- Clamps three earth cables, each up to 300 kcmil copper (16 mm across the strands), and bonds them to a cabinet of galvanised steel, which is painted.
- Stands on the cabinet's back, on two M8 studs 104 mm apart. They reach 47 mm above the seat, and each takes a nut 6.8 mm high.
- Datum: midway between the studs, on the seat. The cables run square to the line of the studs and parallel to the seat.
- Each cable is held by an M16 x 16 socket set screw, driven from the front.
- Cables may be pulled and re-clamped during installation.
- Dry indoor air.
- 4,000 a year.

Three cables need three bores, each with its own screw, in a block that conducts to its seat. Paint there would insulate the block, so the cabinet's back must be masked when it is painted, over at least the 130 x 25.4 mm under the bar, and the bar bolted down on bare zinc. Aluminium 6061-T6 bar is strong enough to thread and takes copper cable once it is tinned. The piece is sawn to 130 mm from 25.4 x 38.1 mm bar, then drilled from two sides and tapped; no other shaping is needed.

The bores are 18 mm, 2 mm over the largest cable, and 26 mm apart, which leaves 8 mm of metal between them. They lie 6 mm above the seat. Above each bore 14.1 mm of metal remains for the M16 thread, so a set screw on a full-size cable ends about flush with the top. The thread has 4.7 mm of wall on each side.

Two 9 mm holes at ±52 mm pass the studs. At 38.1 mm high, the bar leaves 8.9 mm of stud for the 6.8 mm nut.

The model, in OpenSCAD:

```openscad
// Ground bar: three cable bores, each under a set screw.

$fn = 96;
eps = 0.01;

length = 130;
width = 25.4;
height = 38.1;
floor_thickness = 6;
fixing = 9;  // M8 clearance hole
fixings = [-52, 52];
ways = [for (x = [-26, 0, 26]) [x, 18, 16]];  // x, bore, screw: 6 AWG to 300 kcmil

module holes(points, diameter, z0, z1) {
    for (p = points)
        translate([p[0], p[1], z0 - eps])
            cylinder(d = diameter, h = z1 - z0 + 2 * eps);
}

// Holes along Y through [x, z].
module cross_holes(points, diameter, length) {
    for (p = points)
        translate([p[0], 0, p[1]])
            rotate([90, 0, 0])
                cylinder(d = diameter, h = length + 2 * eps, center = true);
}

difference() {
    translate([-length / 2, -width / 2, 0])
        cube([length, width, height]);

    for (way = ways) {
        x = way[0];
        bore = way[1];
        screw = way[2];
        cross_holes([[x, floor_thickness + bore / 2]], bore, width);
        holes([[x, 0]], screw, floor_thickness + bore / 2, height);
    }

    holes([for (x = fixings) [x, 0]], fixing, 0, height);
}
```
